- Hollow motor shaft that drives a robot joint's gear; 1,800 a year.
- Datum: the gear's input face, distances measured backward.
- Gear input: a 62 spigot, 3 long, and six M4 threads on a 76 circle.
- Magnet ring: bore 98, bonded on, its back at 36.5.
- Bearing: 60 × 78 × 10, from 45.5 to 55.5.
- Brake disc: hub bore 58, from 56.5 to 77.5, driven by a 3 × 3 × 16 key centred at 67.5. It must slide 0.6 forward and 0.5 back.
- Encoder ring: bore 56, from 78 to 81.5.
- A cable sleeve of 50 outside passes through and must not touch.
- 13 N m from the motor, 12 N m from the brake, up to 3,200 rpm.

The magnet ring goes on from the front, over a seat of 98. Everything else slides on from the back, so the diameters step down that way: 60 for the bearing, 58 for the brake and 56 for the encoder ring. A 52 bore clears the sleeve by 1 mm all round. That leaves a wall of 2 mm at the encoder, so I choose C45 rather than aluminium.

Hollow bar saves boring out the middle, and turning puts the seats on one axis. The bearing's journal is made 0.01 over size for a light press. A low lip stops the magnet ring, and a shoulder stops the bearing.

The journal ends 0.6 ahead of the brake hub, which gives the disc its float. The key carries 12 / 0.029 = 414 N; its slot leaves 1.2 mm above the bore. Six long screws pass through the thick front part into the gear, and a recess 3.5 deep centres the shaft on the gear's spigot.

The model, in build123d:

```python
"""Big rotor shaft. z points forward, and the gear's input face, the brief's datum, lies at z = -56.5."""

import math
from types import SimpleNamespace as Sizes
from build123d import *

CLEARANCE = {3: 3.4, 4: 4.5, 5: 5.5, 6: 6.6, 8: 9, 16: 18, 20: 24}
LEAD_IN = 0.5
PILOT_PLAY = 0.04
HUB_PLAY = 0.12
BOND_GAP = 0.06
JOURNAL_FIT = 0.01  # k5, ground, under the rotors' thin bearings
BIG_MOTOR = dict(frame="Big", sleeve="Big", housing=175, depth=46, bore=52, shaft=62, stub=13.5, in_d=86, in_pcd=76, in_screw=(4, 45), pilot=72,
                 stator=150, gap_d=116, rotor_bore=98, winding=7.5, rim=3, slots=36, setback=0, guide=(6, 55), guide_sunk=10, register=84,
                 stack_seat=-91, floor=-100, ledge=-102, back=-112, housing_pcd=163, housing_screw=(5, 65), earth_screw=(4, 8), journal=60, bearing_od=78, bearing_w=10, shaft_step=2,
                 brake_od=112, brake_h=22, brake_pcd=101, brake_screw=(4, 40), key=(3, 16), encoder_h=13, code_od=76, post_r=65, post_w=9, post_hole=13,
                 sleeve_od=50, sleeve_wall=2, seat_t=16, out_z=32, sensor_t=16, relief=2, recess=3, ring_w=16, spigot_h=5, spigot_wall=4, seal_h=8, seal_w=7,
                 bolts=12, out_screw=(8, 25), motor_plug="Micro-Fit 2x2", contacts=dict(amps=12.5, mm2=1.5), brake_amps=0.9)
SMALL_MOTOR = dict(frame="Small", sleeve="Small", brake="Small", housing=99, depth=23, bore=29, shaft=35, stub=9.5, in_d=50, in_pcd=44, in_screw=(3, 20), pilot=44,
                   stator=85, gap_d=63, rotor_bore=51, winding=5.5, rim=2.2, slots=18, setback=0, guide=(3, 30), guide_sunk=8, register=50,
                   stack_seat=-42.5, floor=-49, ledge=-52, back=-57, housing_pcd=92, housing_screw=(3, 35), earth_screw=(3, 6), journal=35, bearing_od=47, bearing_w=7, shaft_step=1.5,
                   brake_od=64, brake_h=14, brake_pcd=56, brake_screw=(3, 25), brake_nm=1.4, key=(2, 10), encoder_h=7, code_od=45, post_r=35.5, post_w=6.4, post_hole=9.5,
                   sleeve_od=27, sleeve_wall=1.5, seat_t=10, out_z=19, sensor_t=12, relief=1, recess=3, ring_w=10, spigot_h=3, spigot_wall=3, seal_h=6, seal_w=5,
                   bolts=8, out_places=8, out_pins=0, out_screw=(5, 20), motor_plug="Nano-Fit 2x2", contacts=dict(amps=6), brake_amps=0.35)
LARGE = Sizes(**BIG_MOTOR, name="Large", gear="Large", disc="Large", seal="Large", size=58, ratio=160, nominal=969, rated=1240, peak=1900, motor_nm=13, stack=36,
              body=186, od=226, flange_t=18, pcd=206, flange_screw=(8, 35), out_d=160, out_pcd=104, out_places=20, out_pins=2, brake="Big", brake_nm=12,
              sensor=174, spoke_r=64.5, blade=5, link_pcd=156, link_screw=(8, 35), link_bore=140, link_t=14, pressure_t=4.76, dowel=(6, 20), wire="1.5 mm2", amps=9.7)
MEDIUM = Sizes(**BIG_MOTOR, name="Medium", gear="Medium", disc="Medium", seal="Medium", size=45, ratio=160, nominal=523, rated=520, peak=880, motor_nm=5.7, stack=16,
               body=176, od=200, flange_t=16, pcd=188, flange_screw=(6, 30), out_d=134, out_pcd=82, out_places=12, out_pins=0, brake="Medium", brake_nm=5,
               sensor=146, spoke_r=53.5, blade=3.5, link_pcd=130, link_screw=(6, 30), link_bore=118, link_t=12, pressure_t=4.76, dowel=(6, 20), wire="AWG18", amps=6.2)
SMALL = Sizes(**SMALL_MOTOR, name="Small", gear="Small", disc="Small", seal="Small", size=25, ratio=100, nominal=87, rated=90, peak=157, motor_nm=1.4, stack=13,
              body=100, od=124, flange_t=8, pcd=112, flange_screw=(4, 16), out_d=78, out_pcd=60,
              sensor=116, spoke_r=40.5, blade=1.5, link_pcd=104, link_screw=(5, 20), link_bore=93, link_t=8, pressure_t=3.42, dowel=(4, 12), wire="AWG24", amps=2)
SWING = Sizes(**vars(LARGE) | dict(disc="Swing", blade=8, link_screw=(8, 40), link_t=19))
ROLL = Sizes(**vars(SMALL) | dict(gear="Roll", sleeve="Roll", disc="Roll", seal="Roll", size=32, nominal=178, peak=200, setback=15.5, body=115, od=147, flange_t=10, pcd=132, flange_screw=(5, 20), seat_t=12,
                                  out_d=97, out_pcd=72, out_places=12, out_screw=(6, 30), sensor=135, sensor_t=20, spoke_r=48.5, blade=2, link_pcd=120, link_screw=(6, 30), link_bore=108, link_t=12, pressure_t=4.76))
ROLL.depth += ROLL.setback
ROLL.stack_seat, ROLL.floor, ROLL.ledge, ROLL.back = (z - ROLL.setback for z in (SMALL.stack_seat, SMALL.floor, SMALL.ledge, SMALL.back))
PILOT_H = 3
for drive in (SWING, LARGE, MEDIUM, ROLL, SMALL):
    drive.input = PILOT_H - drive.depth - drive.stub  # the rotor seats here
    drive.top = drive.out_z + drive.sensor_t  # the next link seats here
    drive.link_face = drive.top - drive.recess
    drive.face = drive.link_face - 1 - drive.ring_w  # end of the link that holds the gear
    drive.wall = drive.top + drive.link_t + 2  # inner side of the next link's flange, as cast
    drive.well = drive.od + 2
    drive.spigot = drive.well + 2 * drive.spigot_wall
    drive.end = drive.back - drive.brake_h - drive.encoder_h
    drive.cable_bore = drive.sleeve_od - 2 * drive.sleeve_wall
KEY_SUNK = 0.6  # share of a DIN 6885 key's height that lies in the shaft
DISC_FLOAT = 0.6  # a brake disc slides so far on its key toward the friction plate, so that both its faces grip
DOWN = (Align.CENTER, Align.CENTER, Align.MAX)
X = Vector(1, 0, 0)
Z = Vector(0, 0, 1)


def frame(origin, z, x):
    return Plane(origin, x_dir=x, z_dir=z).location


def polar(r, angle):
    return r * math.cos(math.radians(angle)), r * math.sin(math.radians(angle))


def circle_of(d, count, start=None):
    """Places on a bolt circle, by default half a step off the x axis."""
    return [polar(d / 2, (180 / count if start is None else start) + k * 360 / count) for k in range(count)]


def outline(points, at=Location()):
    """A closed half section of (r, z) points about the z axis of at; a third number is the radius of the arc that leads to the point."""
    with BuildSketch(Plane.XZ) as sketch:
        with BuildLine():
            for a, b in zip(points, points[1:] + points[:1]):
                RadiusArc(a[:2], b[:2], b[2]) if len(b) > 2 else Line(a[:2], b)
        make_face()
    return at * sketch.sketch


def chamfered(points, *which, size=LEAD_IN):
    """The half section with the numbered corners chamfered."""
    out = []
    for k, p in enumerate(points):
        neighbours = (points[k - 1], points[(k + 1) % len(points)])
        out += [tuple(p[i] + (q[i] - p[i]) * size / math.dist(p[:2], q[:2]) for i in (0, 1)) for q in neighbours] if k in which else [p]
    return out


def holes(at, spots, d, depth):
    """Holes in the piece that is being built, down from the plane of at."""
    with Locations(*[at * Pos(*spot) for spot in spots]):
        Cylinder(d / 2, depth, align=DOWN, mode=Mode.SUBTRACT)


def rotor_shaft_section(d):
    """From the back: seats for encoder ring, brake disc, bearing and magnets; the recess in front centres it on the gear's input flange."""
    magnets, lip, shoulder = d.stack_seat - 2, d.back + d.bearing_w, brake_hub(d)[1] + DISC_FLOAT
    brake, code, seat = (d.journal - d.shaft_step - HUB_PLAY) / 2, (d.journal - 2 * d.shaft_step - PILOT_PLAY) / 2, (d.rotor_bore - BOND_GAP) / 2
    journal, recess, end, floor = (d.journal + JOURNAL_FIT) / 2, (d.shaft + PILOT_PLAY) / 2, d.back - d.brake_h - 4, d.input - PILOT_H - 0.5
    return chamfered([(d.bore / 2, end), (code, end), (code, end + 3.5), (brake, end + 3.5), (brake, shoulder), (journal, shoulder), (journal, lip), (d.journal / 2 + 1, lip),
                      (d.journal / 2 + 1, rotor_back(d)), (d.rotor_bore / 2 + 1, rotor_back(d)), (d.rotor_bore / 2 + 1, magnets), (seat, magnets), (seat, d.input), (recess, d.input),
                      (recess, floor), (d.bore / 2, floor)], 1, 3, 5, 12, 13, size=0.3)


def brake_hub(d):
    """The two ends of the brake disc's hub, released."""
    return d.back - d.brake_h, d.back - 1


def rotor_back(d):
    return d.stack_seat - 3.5


def keyway(d):
    """The middle of the keyway's floor, with x along the shaft."""
    return frame(((d.journal - d.shaft_step) / 2 - KEY_SUNK * d.key[0], 0, d.back - 1 - d.brake_h / 2), X, Z)


d = LARGE

with BuildPart() as shaft:
    revolve(outline(rotor_shaft_section(d)))
    holes(Pos(0, 0, d.input), circle_of(d.in_pcd, 6), CLEARANCE[d.in_screw[0]], d.input - rotor_back(d))
    with BuildSketch(Plane(keyway(d))):
        SlotOverall(d.key[1], d.key[0])
    extrude(amount=d.key[0], mode=Mode.SUBTRACT)

result = shaft.part
```
